- Needed: 200,000 a year, two in each battery toy.
- Job: join two neighbouring AA cells in series at one end of their bay.
- Datum: the screw's centre on top of its boss; x toward the bay's end, z up (mm).
- Screw: 2.3 mm tapping, on the bay's roof.
- Cells: axes at y ±7.5, z −15.5; end faces at x 5.15 for cells 50.3 long. Cells down to 49.5 must work too.
- Roof: z −6.3 to −7.8, with a window for each cell, x 4.4 to 7.9 and 5.8 wide.
- End wall of the bay: x 8.2 at the bay's mouth, leaning in to 8.0 at the roof.
- Current: 0.8 A in play, 1.5 A as a motor starts.
- Cells are changed by hand, and may leak a little.

The current has to cross from one cell to the next with few joints, so flange and both fingers are one strip of 0.5 mm phosphor bronze. It is springy, carries current well and suits a progressive die at this volume. Nickel plating guards it against the cells.

The flange is 20 × 8 mm, with a 2.6 mm hole for the screw. Each finger is 5 mm wide, goes over the edge and down through its window, then leans 25° toward the cell. A reverse bend makes a round nose at z −15.3, close to the cell's axis, and the turned-away tip lets a cell slide past. All inner bends are 1.5 mm.

The nose stands at x 4.8, so a 50.3 mm cell pushes it back 0.3 mm. The die closes the first bend 2.5° further, about 0.6 mm at the nose, to reach the shortest cells. Behind the finger, as drawn, 0.8 mm stays free to the wall.

The part in OpenSCAD (millimetres):

```openscad
// Bridge contact.

$fn = 96;

CLEAR = 2.6;
CELL_PITCH = 15;
BAY_Y = 27;
CELL_ROWS = [for (k = [-1, 0, 1]) BAY_Y + k * CELL_PITCH];
CONTACT_T = 0.5;
CONTACT_W = 5;
CONTACT_FLANGE = [5, 3];  // behind and before its screw

CONTACT_R = 1.5;
FINGER_PATH = [[5.2, 90], [9, 25], [3.7, -60], [1.6, 0]];  // length, then bend in degrees

function way(angle) = [cos(angle), -sin(angle)];

// The finger's section along its upper face (offset -CONTACT_T / 2) or lower (CONTACT_T / 2), from the screw outward.
function finger_line(offset, k = 0, at = [0, CONTACT_T / 2], heading = 0) =
    let (
        bend = FINGER_PATH[k][1],
        side = way(heading + 90) * offset,
        end = at + way(heading) * FINGER_PATH[k][0]
    )
    bend == 0 ? [at + side, end + side] :
    let (
        r = sign(bend) * (CONTACT_R + CONTACT_T / 2),
        centre = end + way(heading + 90) * r,
        steps = ceil(abs(bend) * $fn / 360)
    )
    concat(
        [at + side],
        [for (i = [0 : steps - 1]) centre - way(heading + 90 + bend * i / steps) * (r - offset)],
        finger_line(offset, k + 1, centre - way(heading + 90 + bend) * r, heading + bend)
    );

module finger() {
    upper = finger_line(-CONTACT_T / 2);
    lower = finger_line(CONTACT_T / 2);
    rotate([90, 0, 0])
        linear_extrude(CONTACT_W, center = true)
            polygon(concat(upper, [for (i = [len(lower) - 1 : -1 : 0]) lower[i]]));
}

// A flange for the screw, with a sprung finger for each cell.
module contact(rows) {
    reach = (len(rows) - 1) * CELL_PITCH / 2 + CONTACT_W / 2;
    middle = (rows[0] + rows[len(rows) - 1]) / 2;
    difference() {
        union() {
            translate([-CONTACT_FLANGE[0], -reach, 0])
                cube([CONTACT_FLANGE[0] + CONTACT_FLANGE[1], 2 * reach, CONTACT_T]);
            for (y = rows)
                translate([0, y - middle, 0])
                    finger();
        }
        translate([0, 0, -1])
            cylinder(d = CLEAR, h = 2);
    }
}

contact([CELL_ROWS[0], CELL_ROWS[1]]);
```
